This part covers the rear half of a small tracked vehicle, 50 a year. Datum: middle axle, centreline, ground. It meets the forward deck at x 13, deck top 82, where a turret foot 32 across passes through; the foot's 38 mm flange turns below in a bearing ring 44 across; the flange's top is at 79.7, and a knock can lift it against the decks with 48 N. The shell rests on the tub's rim at height 53, inside width 65.2, and is screwed to two towers at x 77.5, 26 out, tops at 70.6. A hatch 62.4 wide fills the tail from x 82.5 to 114. The tracks begin 58 out. It houses a battery socket at the hatch opening (flange 34 long, M3 holes 25 apart), a small balance socket, and upright a video transmitter, 20 x 8 x 28.5, that may reach 75 °C, its antenna on top.

At 75 °C PLA would sag, so the shell is ASA, printed with its flange on the bed and supports inside. Walls are 2, but the chimney's front and rear walls are 1.8 and the outer wall of the balance socket's sleeve is 1.4.

The transmitter stands in a chimney on the right fin. The pocket leaves 2.5 mm of air beside it, with an inlet below and an open top, so warm air can rise past it.

Half of a 32.8 bore lies in the deck's front edge. It overlaps the turret's flange by 2.6 and leaves 0.3 of play, so the deck holds the turret down. A rib behind the bore stiffens the deck against that lift. Two laps, 2 thick, reach almost 4 mm under the forward deck on either side of the bearing. The forward deck then holds this edge down, and two rear screws are enough.

A beam between those screws carries the block for the battery socket, with nuts in side slots. The balance socket sits in a sleeve beside it.

CAD program (CadQuery, mm):

```python
"""Aft shell."""

import math
import cadquery as cq

M3_HOLE, M3_BORE = 3.4, 6.2
NUT_POCKET = 5.7
NUT_SLOT_T = 4.4
FIT, LEAD = 0.2, 0.4  # push fit and lead-in chamfer
WALL = 2
SKIRT_Z, DECK_Z, SEAM_X, SEAM_GAP = 53, 82, 13, 0.4
SKIRT_Y, SKIRT_EDGE, STEP_Y, STEP_Z, DECK_Y = 51.5, 0.6, 37, 73, 27
NOSE_X, TAIL_X, DECK_FRONT, DECK_REAR = -89.2, 114, -8, 68
BROW, CHIN = (-80.4, 75.2), (-88.3, 65.8)
HULL_SECTION = [(SKIRT_Y, SKIRT_Z), (SKIRT_Y, SKIRT_Z + SKIRT_EDGE), (STEP_Y, STEP_Z), (STEP_Y, 74.8), (34.8, 77), (33.3, 77.2), (DECK_Y, DECK_Z)]
HULL_ROOM_SECTION = [(SKIRT_Y, SKIRT_Z), (STEP_Y, STEP_Z), (DECK_Y, DECK_Z)]
HULL_SIDE = [(NOSE_X, SKIRT_Z), CHIN, BROW, (DECK_FRONT, DECK_Z), (DECK_REAR, DECK_Z), (TAIL_X, SKIRT_Z + SKIRT_EDGE), (TAIL_X, SKIRT_Z)]
HATCH_Y, REAR_X = 31.5, 82.5
CHIMNEY_X, CHIMNEY_W, CHIMNEY_Z = 90, 14.5, 89.5
BUTTON_X, BUTTON_Z = 97, 59  # the transmitter's button, behind the hatch
DECK_SCREW_Y = 26
REAR_SCREW = (77.5, 73.2)
PAD_T, LAP_L, LAP_T, DECK_RIB_T, DECK_RIB_Z = 2.6, 4, 2, 3, 75
TUB_Y = 35
TUB_WALL = 2.4
TUB_IN = TUB_Y - TUB_WALL
TOWER_W, NUT_ROOF, TOWER_HOLE = 10, 2.4, 9.6
XT_W = 15.6
XT_H = 8
XT_X = REAR_X
XT_Y = -3.8
XT_Z = 59
XT_FLANGE_L = 34
XT_FLANGE_T = 2
XT_HOLES = 25
XH_W = 10
XH_T = 4
XH_IN = 5.5
XH_WALL = 0.9
XH_SOCKET_L = 10
BALANCE = (REAR_X - 3, XT_Y + XT_FLANGE_L / 2 + FIT + XH_WALL + XH_T / 2, SKIRT_Z + WALL + XH_WALL + XH_W / 2)
SLEEVE_Y = DECK_SCREW_Y - TOWER_W / 2 - FIT
VTX_W = 20
VTX_T = 8
VTX = ((CHIMNEY_X + TAIL_X) / 2, HATCH_Y + CHIMNEY_W - WALL - VTX_T / 2, SKIRT_Z + WALL)
PAN_X = SEAM_X
DECK_BORE = 32.8
RING_D = 44
X, Z = cq.Vector(1, 0, 0), cq.Vector(0, 0, 1)


def block(xs, ys, zs):
    return cq.Workplane(origin=(xs[0], ys[0], zs[0])).box(
        xs[1] - xs[0], ys[1] - ys[0], zs[1] - zs[0], centered=False
    )


def bore(point, way, d, depth, lead=0):
    """A hole from point along way, with a lead-in at its mouth."""
    hole = cq.Workplane(cq.Plane(point, normal=way)).circle(d / 2).extrude(depth)
    if lead:
        cone = cq.Solid.makeCone(d / 2 + lead, d / 2, lead, cq.Vector(point), way)
        hole = hole.union(cq.Workplane(obj=cone))
    return hole


def nut_slot(point, side, length):
    """Room for an M3 nut that slides in from the side."""
    return (
        cq.Workplane(cq.Plane(point, (0, side, 0), (-1, 0, 0)))
        .polygon(6, NUT_POCKET / math.cos(math.pi / 6))
        .extrude(NUT_SLOT_T)
        .moveTo(length / 2, 0)
        .rect(length, NUT_POCKET)
        .extrude(NUT_SLOT_T)
    )


def prism(plane, points, half, inset=0):
    outline = cq.Workplane(plane).polyline(points).close()
    if inset:
        outline = outline.offset2D(-inset, "intersection")
    return outline.extrude(half, both=True)


def both_sides(half):
    """A whole cross-section from its right half."""
    return half + [(-y, z) for y, z in reversed(half)]


REAR_TOP = REAR_SCREW[1] - PAD_T


def hull_body(inset=0):
    """The upper hull as one solid; with an inset, the room in it."""
    side = HULL_SIDE[:-2] + HULL_SIDE[-1:] if inset else HULL_SIDE
    section = both_sides(HULL_ROOM_SECTION if inset else HULL_SECTION)
    return prism("XZ", side, SKIRT_Y + 1, inset).intersect(prism("YZ", section, TAIL_X + 1, inset))


def deck_screws(body, x, seat, pad_z):
    """A pad under the deck and a counterbore in it, on both sides."""
    for side in (-1, 1):
        y = side * DECK_SCREW_Y
        pad = cq.Workplane(origin=(x, y, pad_z)).circle(TOWER_W / 2).extrude(TOWER_W)
        body = (
            body.union(pad.intersect(hull_body(WALL / 2)))
            .cut(bore((x, y, pad_z), Z, M3_HOLE, TOWER_W))
            .cut(bore((x, y, seat), Z, M3_BORE, TOWER_W))
        )
    return body


chimney_y = HATCH_Y + CHIMNEY_W
room = (
    hull_body(WALL)
    .cut(block((REAR_X - WALL, TAIL_X), (-SKIRT_Y, HATCH_Y + WALL), (SKIRT_Z, DECK_Z)))
    .cut(block((CHIMNEY_X, TAIL_X), (-SKIRT_Y, SKIRT_Y), (SKIRT_Z, DECK_Z)))
)
shell = (
    hull_body()
    .cut(room)
    .intersect(block((SEAM_X + SEAM_GAP / 2, TAIL_X + 1), (-SKIRT_Y - 1, SKIRT_Y + 1), (SKIRT_Z - 1, DECK_Z + 1)))
)

# A lap on each side of the pan bearing reaches under the forward shell
root = block((SEAM_X + SEAM_GAP / 2, SEAM_X + LAP_L), (-HATCH_Y, HATCH_Y), (STEP_Z - 3, DECK_Z)).intersect(hull_body(WALL / 2))
lap = (
    block((SEAM_X - LAP_L, SEAM_X + LAP_L), (-HATCH_Y, HATCH_Y), (STEP_Z - 3, DECK_Z))
    .intersect(hull_body(WALL + FIT))
    .union(root)
    .cut(hull_body(WALL + FIT + LAP_T))
    .cut(block((SEAM_X - LAP_L, SEAM_X + LAP_L), (-RING_D / 2 - LEAD, RING_D / 2 + LEAD), (STEP_Z - 3, DECK_Z)))
)
shell = (
    shell.union(lap)
    .cut(bore((PAN_X, 0, DECK_Z - WALL), Z, DECK_BORE, WALL, LEAD))
    .cut(block((SEAM_X, REAR_X - WALL), (-TUB_IN - FIT, TUB_IN + FIT), (SKIRT_Z, SKIRT_Z + WALL)))
)

# The hatch lies between the two fins, the tub's rear towers under the deck's edge
shell = (
    shell.cut(block((REAR_X, TAIL_X), (-HATCH_Y, HATCH_Y), (SKIRT_Z, DECK_Z)))
    .cut(block((REAR_X - WALL, REAR_X), (-HATCH_Y, HATCH_Y), (SKIRT_Z, REAR_TOP)))
)

# A rib behind the pan bearing, and a beam between the rear screws from which the battery socket's block hangs
rib, front = PAN_X + RING_D / 2 + 1, XT_X - XT_FLANGE_T - TOWER_HOLE
beams = (
    block((rib, rib + DECK_RIB_T), (-STEP_Y, STEP_Y), (DECK_RIB_Z, DECK_Z))
    .union(block((front, REAR_X), (-DECK_SCREW_Y, DECK_SCREW_Y), (REAR_TOP, DECK_Z)))
    .union(block((front, REAR_X), (-SLEEVE_Y, SLEEVE_Y), (SKIRT_Z, DECK_Z)))
    .intersect(hull_body(WALL / 2))
    .union(block((front, REAR_X), (-SLEEVE_Y, SLEEVE_Y), (SKIRT_Z, SKIRT_Z + WALL)))
)
shell = shell.union(beams)

# The balance socket lies in a sleeve beside the flange, clear of the pack; it is drawn out on its lead to be plugged
x, y, z = BALANCE
sleeve = (y - XH_T / 2 - XH_WALL - FIT, y + XH_T / 2 + XH_WALL + FIT)
shell = (
    shell.cut(block((XT_X - XT_FLANGE_T, REAR_X), (-SLEEVE_Y, y), (SKIRT_Z, REAR_TOP)))
    .cut(block((x + XH_IN - XH_SOCKET_L, REAR_X), sleeve, (SKIRT_Z + WALL, z + XH_W / 2 + XH_WALL + LEAD)))
    .cut(block((front, REAR_X), sleeve, (z - XH_W / 2 + 1, z + XH_W / 2 - 1)))
    .cut(block((front, XT_X), (XT_Y - XT_W / 2 - FIT, XT_Y + XT_W / 2 + FIT), (XT_Z - XT_H / 2 - FIT, XT_Z + XT_H / 2 + FIT)))
)
for side in (-1, 1):
    seat_x, nut_y = XT_X - XT_FLANGE_T, XT_Y + side * XT_HOLES / 2
    shell = (
        shell.cut(nut_slot((seat_x - NUT_ROOF, nut_y, XT_Z), side, SLEEVE_Y - abs(nut_y)))
        .cut(bore((seat_x, nut_y, XT_Z), -X, M3_HOLE, TOWER_HOLE, 0.3))
    )
shell = deck_screws(shell, *REAR_SCREW, REAR_TOP)

# The chimney's outer wall slopes out to the skirt
chimney = [(HATCH_Y, SKIRT_Z), (SKIRT_Y, SKIRT_Z), (SKIRT_Y, SKIRT_Z + SKIRT_EDGE), (chimney_y, CHIMNEY_Z), (HATCH_Y, CHIMNEY_Z)]
shell = shell.union(
    cq.Workplane("YZ").workplane(offset=CHIMNEY_X).polyline(chimney).close().extrude(TAIL_X - CHIMNEY_X)
)
front, rear = VTX[0] - VTX_W / 2 - FIT, VTX[0] + VTX_W / 2 + FIT
shell = shell.cut(block((front, rear), (HATCH_Y + WALL, chimney_y - WALL), (VTX[2], CHIMNEY_Z)))

# Air inlet under the gap beside the transmitter, window for its button and way for its plug
shell = (
    shell.cut(block((front + WALL, rear - WALL), (HATCH_Y + WALL, VTX[1] - VTX_T / 2), (SKIRT_Z, VTX[2])))
    .cut(block((BUTTON_X - 3.5, BUTTON_X + 3.5), (HATCH_Y, HATCH_Y + WALL), (BUTTON_Z - 2.2, BUTTON_Z + 2.2)))
    .cut(block((CHIMNEY_X, front), (HATCH_Y + WALL, HATCH_Y + WALL + 8.6), (VTX[2], VTX[2] + 6)))
)

result = shell
```
